A bevel pair takes power from a pool cleaner's motor shaft to a cross shaft. The case must hold the cross shaft in mesh.

Datum: the motor cap's face and the motor's axis; x to the right, y up, z ahead. The 7 mm motor shaft runs through along z. Its pinion is 22.3 mm across, from z 3.9. The 6 mm cross shaft lies along x at z 25.4. Its wheel, 41.1 mm across, fills x 6 to 15.5; clip and thrust washer reach 17.9, and a pulley's hub starts at 34.3. The cap offers a round pilot of 25 mm, 2 mm high, and holes for 2.9 mm screws at (−22, −3), (25, −13) and (25, 13). A connector boss, 21.3 mm across, stands at (−9.5, 25). A grille limits z to 55.

The cross shaft turns at 1,400 rpm and sees 0.15 N m at most. All of it runs in water, without grease. 20,000 a year.

If the case is itself the bearing, no bush has to be bought or pressed in. So it is moulded in acetal, in which a steel shaft runs with water alone.

It is a cup, open toward the motor cap, with 2.2 mm walls. In plan it is narrow round the pinion, 25.4 mm inside, and wide only round the wheel, 44.6 mm. The narrow end is rounded and fits over the cap's pilot with about 0.2 mm above and below, which guides it on. The screws locate it, since their 3.2 mm holes leave only 0.15 mm round them. The same rounding keeps it about 1 mm off the connector boss. The front wall ends 49.9 mm ahead, with an 8 mm hole for the motor shaft.

On the right a boss carries the cross shaft. Its 6.2 mm bore is about 16 mm long, so the shaft can hardly tilt although wheel and pulley both overhang. It ends at 34, which leaves the pulley 0.3 mm. A slide forms boss and bore.

Three flat ears at the open edge take the screws.

CAD program (build123d, mm):

```python
"""Gear case."""

import math
from build123d import *

DRAFT = 0.6  # degrees, on long ribs, bosses and cores
SMALL_CLEAR_D = 3.2
CLIP_GROOVE = 0.8
POD_FRONT = -42
CAP_T = 3.6
END_D = 7
CASE_SCREWS = [(-22, -3), (25, -13), (25, 13)]
MODULE = 1.25
WHEEL_TEETH = 32
APEX_Y = -71
WHEEL_BACK = 15.5
JOURNAL_BORE = 6.2
BELT_X = 38
HUB_IN = 3.7
END_PLAY = 0.3
THRUST_T = 1.6
CASE_WALL_X = WHEEL_BACK + CLIP_GROOVE + THRUST_T + END_PLAY + 0.2
CASE_APEX = POD_FRONT - CAP_T - APEX_Y
CUT = Mode.SUBTRACT


def inset(corners, by):
    """The corners (x, y, radius) of an anticlockwise outline, moved inward."""
    moved = []
    for k, (x, y, *radius) in enumerate(corners):
        here = Vector(x, y)
        come, go = (here - Vector(corners[k - 1][:2])).normalized(), (Vector(corners[(k + 1) % len(corners)][:2]) - here).normalized()
        spot = here + Vector(-come.Y - go.Y, come.X + go.X) * (by / (1 + come.dot(go)))
        moved.append((spot.X, spot.Y, *(max(r - by * math.copysign(1, come.cross(go).Z), 0.4) for r in radius)))
    return moved


def outline(corners, z=0.0):
    """A closed wire through corners (x, y), each rounded if it has a radius."""
    edges, ends = [], []
    for k, (x, y, *radius) in enumerate(corners):
        here = Vector(x, y, z)
        back, ahead = ((Vector(*corners[j % len(corners)][:2], z) - here).normalized() for j in (k - 1, k + 1))
        half = math.acos(max(-1, min(1, back.dot(ahead)))) / 2
        run = radius[0] / math.tan(half) if radius else 0
        middle = here + (back + ahead).normalized() * (radius[0] / math.sin(half) - radius[0]) if radius else None
        ends.append((here + back * run, middle, here + ahead * run))
    for (start, middle, end), following in zip(ends, ends[1:] + ends[:1]):
        if middle is not None:
            edges.append(Edge.make_three_point_arc(start, middle, end))
        if (following[0] - end).length > 1e-6:
            edges.append(Edge.make_line(end, following[0]))
    return Wire(edges)


def oblong(x0, x1, y0, y1, *radius):
    return [(x0, y0, *radius), (x1, y0, *radius), (x1, y1, *radius), (x0, y1, *radius)]


def mirrored(half):
    """A whole outline from its right half."""
    return half + [(-x, *rest) for x, *rest in reversed(half) if x]


def between(first, z0, second, z1, plane=Plane.XY):
    return Solid.make_loft([outline(first, z0), outline(second, z1)], ruled=True).moved(plane.location)


def prism(corners, z0, z1, draft=0.0, plane=Plane.XY):
    """The outline at z0, drawn to z1 and narrowing by the draft."""
    if draft:
        return between(corners, z0, inset(corners, abs(z1 - z0) * math.tan(math.radians(draft))), z1, plane)
    return Solid.extrude(Face(outline(corners, z0)), (0, 0, z1 - z0)).moved(plane.location)


def turned(profile, at=(0, 0), plane=Plane.XY):
    """The profile (r, z) revolved about an upright axis."""
    return Solid.revolve(Face(outline(profile)).moved(Plane.XZ.location), 360, Axis.Z).moved(plane.location * Pos(*at))


def post(d, z0, z1, at=(0, 0), draft=0.0, plane=Plane.XY):
    """A round post or hole, of diameter d at z0 and narrowing toward z1 by the draft."""
    return turned([(0, z0), (d / 2, z0), (d / 2 - abs(z1 - z0) * math.tan(math.radians(draft)), z1), (0, z1)], at, plane)


def case_room(grow):
    wide, side = MODULE * WHEEL_TEETH / 2 + 2.3, CASE_WALL_X
    corners = [(x, -y, r) for y, x, r in mirrored([(12.7, -12.7, 12), (12.7, 4.4, 4), (wide, 4.4, 2), (wide, side, 2)])]
    return prism(inset(corners, -grow), 0, CASE_APEX + wide + grow, DRAFT)


def case_bore(start):
    return post(JOURNAL_BORE, start, BELT_X, (0, CASE_APEX), plane=Plane.YZ)


with BuildPart() as case:
    add(case_room(2.2))
    add([prism(oblong(*sorted((x / 3, x + math.copysign(4.5, x))), y - 4.5, y + 4.5, 3), 0, 2.2) for x, y in CASE_SCREWS])  # ears
    add(post(JOURNAL_BORE + 4.4, BELT_X - HUB_IN - END_PLAY, CASE_WALL_X + 0.4, (0, CASE_APEX), -DRAFT, Plane.YZ))
    add([case_room(0), case_bore(WHEEL_BACK), post(END_D + 1, 0, 60), *(post(SMALL_CLEAR_D, 0, 3, at) for at in CASE_SCREWS)], mode=CUT)

result = case.part
```
